- First gear of a robot's drive, carried by the motor shaft alone.
- Datum: the end face of the motor shaft.
- Shaft: 19 mm across, bored 10 mm and 19 mm deep, with a 3 mm cross hole 9 mm inside the face.
- Mating wheel: 70 teeth, module 1, 20 degrees, shift -0.3, axis 42 mm away. Its teeth lie from 8 to 20 mm in front of the datum.
- Motor and pinion go into the gearbox together through a 22 mm hole.
- Torque: 2.4 N m continuous, 4 N m peak, reversing, at 3,000 rpm.
- Runs in grease.
- 100 a year.

A 42 mm centre distance at module 1 leaves 14 teeth for the pinion. So few would be undercut; a shift of +0.3 prevents it and thickens the roots. The tip circle is 16.6 mm and passes the 22 mm hole.

The teeth are 14 mm wide, 1 mm more than the wheel at each end. A 12 mm neck, just under the root circle, lets the hob run out before the shaft.

A 9.99 mm shank goes 18 mm into the bore, and a 3 mm cross hole takes a pin. At 4 N m the pin carries 400 N at each side. The tooth load of about 610 N acts 14 mm in front of the shaft and bends the shank at its mouth with 8.5 N m, or 87 MPa.

Pinion and shank are one piece of 16MnCr5, turned, drilled, hobbed and case-hardened 0.3 mm, since each tooth here meshes five times as often as one on the wheel. Hardening can warp the shank by more than its 0.01 mm of play in the bore, so the shank is ground to 9.99 mm afterwards.

The part in build123d (millimetres):

```python
"""Motor pinion; z runs toward the motor, and the end face of the motor shaft lies at z = 28."""

import math
from build123d import *

FIT = 0.01
PINION = 14
MODULE_1 = 1
SHIFT = 0.3
BACKLASH = 0.08
UP = (Align.CENTER, Align.CENTER, Align.MIN)
X = Vector(1, 0, 0)
Z = Vector(0, 0, 1)
SIDES = (1, -1)


def at(point, way=Z, x=None):
    """A place whose z axis points the given way."""
    return Location(Plane(point, x_dir=x, z_dir=way))


def outline(points):
    """A sketch through the corners (u, v) or (u, v, radius)."""
    edges, ends = [], []
    for a, b, c in zip(points[-1:] + points[:-1], points, points[1:] + points[:1]):
        corner = Vector(b[:2])
        u, v = (Vector(a[:2]) - corner).normalized(), (Vector(c[:2]) - corner).normalized()
        cut = b[2] / math.tan(math.radians(u.get_angle(v)) / 2) if len(b) > 2 else 0
        ends.append((corner + u * cut, corner + v * cut))
        if cut > 1e-6:
            edges.append(Edge.make_tangent_arc(ends[-1][0], -u, ends[-1][1]))
    edges += [Edge.make_line(a[1], b[0]) for a, b in zip(ends, ends[1:] + ends[:1]) if (a[1] - b[0]).length > 1e-6]
    face = Face(Wire(edges))
    return Sketch([face if face.normal_at().Z > 0 else -face])


def pegs(d, length, places, way=Z, mode=Mode.ADD):
    """Cylinders that start at the places and run the given way."""
    with Locations(*[at(Vector(p), way) for p in places]):
        Cylinder(d / 2, length, align=UP, mode=mode)


def holes(d, depth, places, way=Z):
    pegs(d, depth, places, way, Mode.SUBTRACT)


def turned(points, mode=Mode.ADD):
    """Revolves corners (diameter, z) or (diameter, z, radius) about z."""
    revolve(Plane.XZ * outline([(p[0] / 2, *p[1:]) for p in points]), Axis.Z, mode=mode)


def spool(start, outside, inside=(), edge=0.5):
    """Corners (diameter, z) of a turned piece from its steps (diameter, z at the step's end), with the edges chamfered."""
    def stairs(steps):
        return [p for (d, z), before in zip(steps, [start, *(z for _, z in steps)]) for p in ((d, before), (d, z))]
    sharp, points = stairs(outside) + stairs(inside or [(0, outside[-1][1])])[::-1], []
    for a, b, c in zip(sharp[-1:] + sharp[:-1], sharp, sharp[1:] + sharp[:1]):
        u, v = Vector((b[0] - a[0]) / 2, b[1] - a[1]), Vector((c[0] - b[0]) / 2, c[1] - b[1])
        if b[0] and u.cross(v).Z > 0 and min(u.length, v.length) > 2.2 * edge:
            points += [(b[0] + 2 * k * w.X, b[1] + k * w.Y) for k, w in ((-edge, u.normalized()), (edge, v.normalized()))]
        else:
            points.append(b)
    return points


def gear(module, teeth, shift):
    """Involute spur teeth of 20 degrees, the first on +x; they stand a little over the blank that they are cut from."""
    pressure, pitch = math.radians(20), module * teeth / 2
    base, tip, root = pitch * math.cos(pressure), pitch + module * (1.1 + shift), pitch - module * (1.25 - shift)
    thick = (math.pi / 2 + 2 * shift * math.tan(pressure) - BACKLASH / module) / teeth + math.tan(pressure) - pressure

    def flank(radius, tooth, side, foot=0):
        roll = math.acos(min(base / radius, 1))
        angle = 2 * math.pi * tooth / teeth + side * (thick - math.tan(roll) + roll + foot / radius)
        return radius * math.cos(angle), radius * math.sin(angle)

    low, foot = max(base, root + 0.4 * module), 0.2 * module
    edges = []
    for k in range(teeth):
        for side in SIDES:
            edges.append(Edge.make_line(flank(root, k, side, foot), flank(low, k, side)))
            edges.append(Edge.make_three_point_arc(*(flank(r, k, side) for r in (low, (low + tip) / 2, tip))))
        edges += [Edge.make_line(flank(tip, k, -1), flank(tip, k, 1)), Edge.make_line(flank(root, k, 1, foot), flank(root, k + 1, -1, foot))]
    return Face(Wire(edges))


INPUT_FACE = (7, 21)
PIN_X = 37


def tip(module, teeth, shift):
    return module * (teeth + 2 + 2 * shift)


MOTOR_PINION = spool(INPUT_FACE[0], [(tip(MODULE_1, PINION, SHIFT), INPUT_FACE[1]), (12, 28), (10 - FIT, 46)], edge=0.3)


def cut_teeth(module, teeth, shift, face):
    with BuildSketch(Plane.XY.offset(face[0])) as gaps:
        Circle(tip(module, teeth, shift) / 2 + 1)
        add(gear(module, teeth, shift), mode=Mode.SUBTRACT)
    extrude(gaps.sketch, face[1] - face[0], mode=Mode.SUBTRACT)


with BuildPart() as pinion:
    turned(MOTOR_PINION)
    holes(3, 12, [(-6, 0, PIN_X)], X)
    cut_teeth(MODULE_1, PINION, SHIFT, INPUT_FACE)

result = pinion.part
```
